A piezo mesh disc, 16 mm across and 0.7 mm thick, makes mist in the lid of a floor robot. It vibrates at 108 kHz and must be held softly by its rim. Its active middle is 8 mm across. Design what holds and seals it.

Heights are from the disc's underside. Above is the nozzle: a flat seat at +1.6 mm with a 6 mm throat, in a pocket 19.8 mm across and 2 mm deep, whose wall has a notch 3 mm wide, open below, for the disc's wires. Below is a clamp ring, 12.6 mm inside and 16 mm outside, whose face stands at -0.9 mm. An 8 mm wet wick touches the disc from below. Two 0.9 mm wires leave the disc outward at one place on its edge, side by side, and reach a little below its underside. Water must not creep from wick or nozzle into the lid. Volume: 200,000 a year.

Soft support and sealing on both faces point to one silicone ring with a groove for the disc. Compression moulding suits it, since silicone strips off the core that forms the groove.

The seats are 2.5 mm apart. I make the ring 2.9 mm high, with a 1.1 mm lip on each side of the disc, so each lip is squeezed by 0.2 mm, or 18 %. The outside is 20 mm, a light press in the 19.8 mm pocket, so the ring stays put while the clamp is fitted.

An 11 mm bore clears the wick and the active middle, and still grips 2.5 mm of the disc's rim. The wires get a 3 mm wide way through the lower lip and the outer wall. It starts only 0.3 mm inside the disc's edge, so an unbroken band of lip still seals below. The upper lip stays whole.

The model, in OpenSCAD:

```openscad
// Disc gasket.

$fn = 96;

LEAD_WAY = 3;
DISC_D = 16;
DISC_T = 0.7;
GASKET_D = 20;
GASKET_BORE = 11;
GASKET_LIP = 1.1;
eps = 0.01;

top = DISC_T + GASKET_LIP;
way_l = GASKET_D - DISC_D + 0.6;

module gasket() {
    difference() {
        rotate_extrude()
            polygon([
                [GASKET_BORE / 2, -GASKET_LIP],
                [GASKET_D / 2, -GASKET_LIP],
                [GASKET_D / 2, top],
                [GASKET_BORE / 2, top],
                [GASKET_BORE / 2, DISC_T],
                [DISC_D / 2, DISC_T],
                [DISC_D / 2, 0],
                [GASKET_BORE / 2, 0]
            ]);

        // way for the disc's lead
        translate([GASKET_D / 2 - way_l / 2, -LEAD_WAY / 2, DISC_T])
            mirror([0, 0, 1])
                cube([way_l, LEAD_WAY, GASKET_LIP + DISC_T + eps]);
    }
}

gasket();
```
